- Seals a glass plate to the side of an upright buffer chamber.
- Datum: middle of the chamber's foot. The groove is a U in a flat vertical face: centreline at x = ±45 mm, from z = 85 down to z = 13, with 4 mm corner radii.
- Groove section: 3.2 mm wide, 2 mm deep.
- Clamped, the glass stands 0.3 mm off the face. The clamp is pushed by hand, so the seal should press back with no more than about 60 N in all.
- It must stay in the groove when the glass is taken away, and come out for cleaning.
- Buffer with SDS, 4 to 60 °C; head of water under 100 mm.
- 10,000 a year.

The seal line is about 230 mm long and may push back with only 60 N, or 0.26 N per millimetre. That calls for a soft rubber and a narrow contact. I use silicone of 30 Shore A, compression moulded as a finished U, so there is no joint at the corners.

The section is 2.7 mm high. In 2.3 mm between groove floor and glass it is squeezed 0.4 mm, or 15%. Its upper part is a slim lip, tapering from 1.2 to 0.5 mm. I estimate 55 N in all, to be tested.

Near the base a bead on each side makes it 3.8 mm wide, 0.3 mm a side more than the groove. The beads grip without glue, so the gasket stays in place yet pulls out for cleaning. The mould parts at the beads, which keeps flash off the sealing lip.

CAD program (FreeCAD, mm):

```python
"""Gasket. x and z run from the middle of the chamber's foot; y = 0 is the groove's floor, and +y points to the glass."""

import FreeCAD as App
import Part
from FreeCAD import Vector

SEAL_X, SEAL_Z, SEAL_TOP = 45, 13, 85
SEAL_R = 4
SEAL_W = 3.2
SEAL_LIP = 0.5
SEAL_H = 2.7
BEAD, BEAD_Y = 0.3, 0.6  # a bead on each side grips the groove

bead = SEAL_W / 2 + BEAD
side = [(1, 0), (bead, BEAD_Y), (bead, BEAD_Y + 0.25), (0.6, BEAD_Y + 0.5), (SEAL_LIP / 2, SEAL_H)]
outline = side + [(-x, y) for x, y in side[::-1]]

# section at the lower end of the left leg
points = [Vector(x - SEAL_X, y, SEAL_Z + SEAL_R) for x, y in outline]
section = Part.Face(Part.makePolygon(points + points[:1]))

leg = section.extrude(Vector(0, 0, SEAL_TOP - SEAL_Z - SEAL_R))

# the bend turns the section from the leg into the bottom run
center = Vector(-SEAL_X + SEAL_R, 0, SEAL_Z + SEAL_R)
axis = Vector(0, -1, 0)
bend = section.revolve(center, axis, 90)
bottom = section.rotated(center, axis, 90).extrude(Vector(2 * (SEAL_X - SEAL_R), 0, 0))

right = [s.mirror(Vector(0, 0, 0), Vector(1, 0, 0)) for s in (leg, bend)]
gasket = bottom.multiFuse([leg, bend] + right).removeSplitter()

result = gasket
Part.show(result)
```
